We need 5,000 rods a year for a short air cylinder, each pushing up to 476 N along its axis, pulled by its tooling with about 1,000 N when the piston meets its stop, and sliding in a 10 mm anodised aluminium bearing. Measured from the working end, which takes customers' M5 tooling and stands 5 mm out of the body when drawn in, the piston seats at 28 mm: it has a 7 mm hole that is closed 4 mm further on, with a 7 × 1 O-ring inside. An M4 × 10 countersunk screw comes through from behind with its tip at 24.6 mm, and its thread may stop 2.1 mm short of the head; the rod must be held against turning while it is tightened.

The rod is exposed and slides on its own surface, so I turn it from 303 stainless, which cuts and taps easily, and grind it to 9.95. That leaves 0.04 mm of play in the bearing, whose bore closes by 0.01 when it is pressed into the body.

At 28 mm it steps down to a 6.97 spigot, 3.8 long. The spigot stays 0.2 short of the hole's end, so the screw clamps the piston on the shoulder and not on the spigot. The M4 thread starts behind a counterbore 4.5 across and 2 deep, which swallows the screw's unthreaded part.

In front, the M5 thread runs to 12 mm behind a 5.3 counterbore that guards its first turns. The end face, about 42 mm², carries 476 N at 11 MPa, and the spigot's root, 26 mm² round the screw, takes the pull at about 38. Two flats 9 mm across take a spanner. They are 4 mm long, inside the 5 mm that stands out at rest, so they never reach the bearing.

CAD program (CadQuery, mm):

```python
"""Piston rod. z runs from the working end to the spigot."""

import math
import cadquery as cq

M5 = 5
M5_CORE = 4.2
LEAD_IN = 0.3
EDGE = 0.2
SLIP_FIT = 0.03
DRILL_POINT = 118
ROD_SIZE = 10
ROD_D = ROD_SIZE - 0.05  # running fit; the bearing's bore closes 0.01 as it is pressed into the body
ROD_OUT = 5
ROD_EDGE = 0.15
FLATS, FLATS_LENGTH = 9, 4  # for a 9 mm spanner
ROD_CSINK_D = 6
ROD_CBORE_D, ROD_CBORE_DEPTH = 5.3, 1.9
ROD_THREAD = 12
ROD_DRILLED = 15.5
SPIGOT_SIZE = 7
SPIGOT_D, SPIGOT_LENGTH = SPIGOT_SIZE - SLIP_FIT, 3.8
M4 = 4
M4_CORE = 3.3
M4_CLEAR = 4.5
SPIGOT_CBORE_D, SPIGOT_CBORE_DEPTH = M4_CLEAR, 2  # clears the screw's shank, whose thread may end three pitches short of the head
SPIGOT_THREAD, SPIGOT_DRILLED = 9, 10.5
FRONT_WALL_Y = 8
SPRING_FITTED = 15
SHOULDER_Y = FRONT_WALL_Y + SPRING_FITTED
ROD_SHOULDER = ROD_OUT + SHOULDER_Y
ROD_LENGTH = ROD_SHOULDER + SPIGOT_LENGTH


def section(*points):
    """Half section of a round piece, from (diameter, place along the axis) points."""
    return cq.Workplane("XZ").polyline([(d / 2, z) for d, z in points]).close()


def drill_tip(d):
    """Length of a twist drill's point."""
    return d / 2 / math.tan(math.radians(DRILL_POINT / 2))


def tapped_hole(d, core, thread, drilled, mouth=0, way=1):
    """Half section of a blind tapped hole."""
    points = [(0, 0), (d, 0), (d, thread), (core, thread), (core, drilled), (0, drilled + drill_tip(core))]
    return section(*[(across, mouth + way * depth) for across, depth in points])


rod = section(
    (0, 0),
    (ROD_D - 2 * ROD_EDGE, 0),
    (ROD_D, ROD_EDGE),
    (ROD_D, ROD_SHOULDER - ROD_EDGE),
    (ROD_D - 2 * ROD_EDGE, ROD_SHOULDER),
    (SPIGOT_D, ROD_SHOULDER),
    (SPIGOT_D, ROD_LENGTH - LEAD_IN),
    (SPIGOT_D - 2 * LEAD_IN, ROD_LENGTH),
    (0, ROD_LENGTH),
).revolve()

# M5 thread behind a guarding counterbore
rod = rod.cut(tapped_hole(M5, M5_CORE, ROD_THREAD, ROD_DRILLED).revolve())
rod = rod.cut(
    section(
        (0, 0),
        (ROD_CSINK_D, 0),
        (ROD_CBORE_D, (ROD_CSINK_D - ROD_CBORE_D) / 2),
        (ROD_CBORE_D, ROD_CBORE_DEPTH),
        (0, ROD_CBORE_DEPTH + drill_tip(ROD_CBORE_D)),
    ).revolve()
)

# M4 thread for the piston screw, behind a counterbore for the screw's run-out
rod = rod.cut(tapped_hole(M4, M4_CORE, SPIGOT_THREAD, SPIGOT_DRILLED, ROD_LENGTH, -1).revolve())
floor = ROD_LENGTH - SPIGOT_CBORE_DEPTH
rod = rod.cut(
    section(
        (0, ROD_LENGTH),
        (SPIGOT_CBORE_D + 2 * EDGE, ROD_LENGTH),
        (SPIGOT_CBORE_D, ROD_LENGTH - EDGE),
        (SPIGOT_CBORE_D, floor),
        (0, floor - drill_tip(SPIGOT_CBORE_D)),
    ).revolve()
)

# Spanner flats, their front edges broken like the rim
flat = FLATS / 2
flat_cut = (
    cq.Workplane("YZ")
    .polyline([(flat - ROD_EDGE, 0), (ROD_SIZE, 0), (ROD_SIZE, FLATS_LENGTH), (flat, FLATS_LENGTH), (flat, ROD_EDGE)])
    .close()
    .extrude(ROD_SIZE, both=True)
)
rod = rod.cut(flat_cut).cut(flat_cut.mirror("XZ"))

result = rod
```
